A chest band carries a light extra arm on the wearer's left. On her right, something has to go over the shoulder and keep the band from sliding down.

Measure from the arm's root: x to her left, y to her back, z up. The band's inner face is at y = 25 in front and y = 223 behind. Between x = -178 and -125 its top edge is at about z = -8 to -15, and its lower edge is below z = -65. Beyond x = -179 the band bends round her side with about 60 mm radius. The top of the shoulder is near x = -215, z = 200, and drops 10° outward. The chest and back bend into it with about 45 mm radius.

Worst load: the whole product and its payload, 5 N, if the other shoulder carries nothing. It is worn over clothing, indoors, and should be white. Quantity: ten a year.

Five newtons is little, so comfort and fit decide this strap. I use two plies of cloth tape, 1 mm in all, cut flat and curved over a shoulder form. At its narrowest the strap is about 42 mm wide, and 5 N / 42 mm² is 0.12 MPa.

It is one continuous piece from the front of the band to the back. Both feet lie inside the band and reach down to z = -55, which gives about 40 mm or more of overlap to stick. Inside, the band presses them against her and they cannot peel outward.

From the feet the strap slants outward to the shoulder, where it is about 47 mm wide and lies along the 10° slope, so that neither edge digs in. Long 120 mm radii ease it from chest and back toward the shoulder. The outline has a small step beside the foot, so that beyond x = -178 the strap stays above the band's top edge, where the band bends round her side.

The part in CadQuery (millimetres):

```python
"""Right strap."""

import math
import cadquery as cq

TAPE = 0.5
WEBBING = 1.5
RUBBER = 1
CLOSURE = 1
RIGHT_STRAP_THICK = 2 * TAPE  # two plies, since it only holds the band up
OVER = 300  # a cut that goes through everything
BREASTBONE = -110
BACK = 228
CHEST_TURN = 12
STRAP_FOOT, BUST, SHOULDER_FOLD, SHOULDER_SLOPE, STRAP_EASE = -55, 80, 45, 10, 120
RIGHT_SHOULDER = 234
CHEST_LEAN = 66
BACK_LEAN = 28
RIGHT_STRAP_OUTLINE = [(-178, STRAP_FOOT), (-125, STRAP_FOOT), (-124, -7), (-139, 24), (-164, 100), (-181, 151), (-198, 230), (-248, 230), (-219, 126), (-201, 79), (-184, 22), (-182, 0), (-187, -9), (-192, -15), (-178, -13)]
ROOT_STANDOFF = 45
PLATE_AT = cq.Location((0, 0, 0), (0, 0, 1), CHEST_TURN) * cq.Location((0, ROOT_STANDOFF + RUBBER, 0))  # on the band's outer face


def chest_y(x):
    """The y of the band's outer face at x, from the breastbone to her left, where the band runs at CHEST_TURN degrees."""
    plate_x, plate_y, _ = PLATE_AT.toTuple()[0]
    return plate_y + (x - plate_x) * math.tan(math.radians(CHEST_TURN))


FRONT = chest_y(BREASTBONE)
INNER_BACK = BACK - WEBBING - 2 * CLOSURE
SLOPE = math.radians(SHOULDER_SLOPE)
RIGHT_STRAP_PLANE = cq.Plane(origin=(0, 0, 0), xDir=(0, 1, 0), normal=(math.cos(SLOPE), 0, math.sin(SLOPE)))
RIGHT_STRAP_PATH = [(INNER_BACK - WEBBING, STRAP_FOOT), (INNER_BACK - WEBBING, BUST), (INNER_BACK - BACK_LEAN, RIGHT_SHOULDER), (FRONT + CHEST_LEAN, RIGHT_SHOULDER), (FRONT + WEBBING, BUST), (FRONT + WEBBING, STRAP_FOOT)]

# The edge view of the strap, as a closed loop whose bottom run lies below the outline
loop = (
    cq.Sketch()
    .polygon([*RIGHT_STRAP_PATH, RIGHT_STRAP_PATH[0]])
    .vertices(">>Y[-2]")
    .fillet(STRAP_EASE)
    .reset()
    .vertices(">Y")
    .fillet(SHOULDER_FOLD)
    .reset()
    .wires()
    .offset(-RIGHT_STRAP_THICK, mode="s")
    .reset()
)

outline = cq.Workplane("XZ").polyline(RIGHT_STRAP_OUTLINE).close().extrude(-OVER)
strap = cq.Workplane(RIGHT_STRAP_PLANE).placeSketch(loop).extrude(-OVER).intersect(outline)

result = strap
```
